400 brackets a year are needed to hold the stepper motors that drive two belt axes in a cleanroom coater. The motor lies behind a flat bed, with its face in line with the bed's rear edge and its shaft pointing forward, 34.35 mm above the bed; it has a 42.3 mm square face, a 22 mm pilot 2 mm high, and four M3 threads 4.5 mm deep on a 31 mm square. A pulley 23 mm across is centred 19 mm in front of the motor's face and its hub reaches back to 5.1 mm from that face, while the bed offers two M4 threads, 34 mm apart and 16 mm in front of its edge. At its set current the motor gives up to 0.41 N·m on a pitch radius of 9.55 mm, pulling along the bed's edge.

A plain angle does this, with its foot turned forward under the pulley, where the bed has threads and 23 mm of height is free. The motor then hangs clear behind the bed.

The upright is 4 mm thick, so M3 × 8 screws go 4 mm into the motor's 4.5 mm threads. A 22.1 mm hole centres the motor by its pilot, so the screws needn't locate it.

At stall the belt's two strands differ by 0.41 / 0.00955 = 43 N. Tightened to about 43 N each, so that neither goes slack, they pull the shaft with 86 N together. At 34 mm above the bed that is 3.0 N·m of tipping, and the motor's own 0.41 N·m can add to it. That makes 3.4 N·m, or about 100 N on a screw at 34 mm spacing, which is still little for M4. The foot is 6 mm thick and the bracket 46 mm wide, just over the motor's width. I mill it from aluminium in one piece, so face and foot stay square.

The part in build123d (millimetres):

```python
"""Motor bracket."""

from math import pi
from build123d import *

UP = (0, 0, 1)
DOWN = (0, 0, -1)
RIGHT = (1, 0, 0)
FRONT = (0, -1, 0)
BACK = (0, 1, 0)
CUT = Mode.SUBTRACT
STANDING = (Align.CENTER, Align.CENTER, Align.MIN)


def grid(xs, ys, zs):
    """Every point that the three coordinates, or lists of coordinates, give."""
    xs, ys, zs = (v if isinstance(v, (tuple, list)) else (v,) for v in (xs, ys, zs))
    return [(x, y, z) for x in xs for y in ys for z in zs]


def pair(half, centre=0):
    return (centre - half, centre + half)


CLEAR = {2: 2.2, 3: 3.4, 4: 4.5, 5: 5.5, 6: 6.6}
FLOOR = 5  # underside of the plate that carries the bed
BASE_T = 10
BASE_TOP = FLOOR + BASE_T
BED_T = 8
BED_TOP = BASE_TOP + BED_T
BLOCK_H = 16
CARRIAGE_Z, CARRIAGE_T = BED_TOP + BLOCK_H, 8
CARRIAGE_TOP = CARRIAGE_Z + CARRIAGE_T
BELT_PITCH = 3
BELT_BACK = 0.8
PULLEY_TEETH = 20
PULLEY_R = PULLEY_TEETH * BELT_PITCH / (2 * pi)
PULLEY_Z = CARRIAGE_TOP + BELT_BACK + PULLEY_R
STEPPER_HOLES = 31
STEPPER_PILOT = 22
MOTOR_BRACKET_T = 4
BRACKET_FOOT = 6
MOTOR_FOOT_SCREWS = grid(pair(17), -16, BRACKET_FOOT)


def facing(point, way):
    """The place at a point whose z axis looks along way."""
    return Plane(origin=point, z_dir=way).location


def bosses(d, points, way, length, mode=Mode.ADD):
    with Locations(*[facing(p, way) for p in points]):
        Cylinder(d / 2, length, align=STANDING, mode=mode)


def holes(d, points, way, depth):
    bosses(d, points, way, depth, CUT)


def across(axis, at):
    """The sketch plane across an axis, and the axis. Sketch coordinates are y, z across X; x, z across Y; x, y across Z."""
    return {"X": (Plane.YZ.offset(at), RIGHT), "Y": (Plane.XZ.offset(-at), BACK), "Z": (Plane.XY.offset(at), UP)}[axis]


def outline(plane, corners):
    """A sketch through corners (u, v) or (u, v, radius)."""
    with BuildSketch(plane) as sketch:
        Polygon(*[c[:2] for c in corners], align=None)
        for u, v, radius in [c for c in corners if len(c) == 3]:
            fillet(sketch.vertices().sort_by_distance((u, v, 0))[0], radius)
    return sketch.sketch


def prism(axis, corners, span, mode=Mode.ADD):
    plane, way = across(axis, min(span))
    extrude(outline(plane, corners), amount=abs(span[1] - span[0]), dir=way, mode=mode)


axis = PULLEY_Z - BED_TOP
with BuildPart() as bracket:
    prism("X", [(-24, 0), (0, 0), (0, 57), (-MOTOR_BRACKET_T, 57), (-MOTOR_BRACKET_T, BRACKET_FOOT), (-24, BRACKET_FOOT)], pair(23))
    holes(STEPPER_PILOT + 0.1, [(0, 0, axis)], FRONT, MOTOR_BRACKET_T)
    holes(CLEAR[3], grid(pair(STEPPER_HOLES / 2), 0, pair(STEPPER_HOLES / 2, axis)), FRONT, MOTOR_BRACKET_T)
    holes(CLEAR[4], MOTOR_FOOT_SCREWS, DOWN, BRACKET_FOOT)

result = bracket.part
```
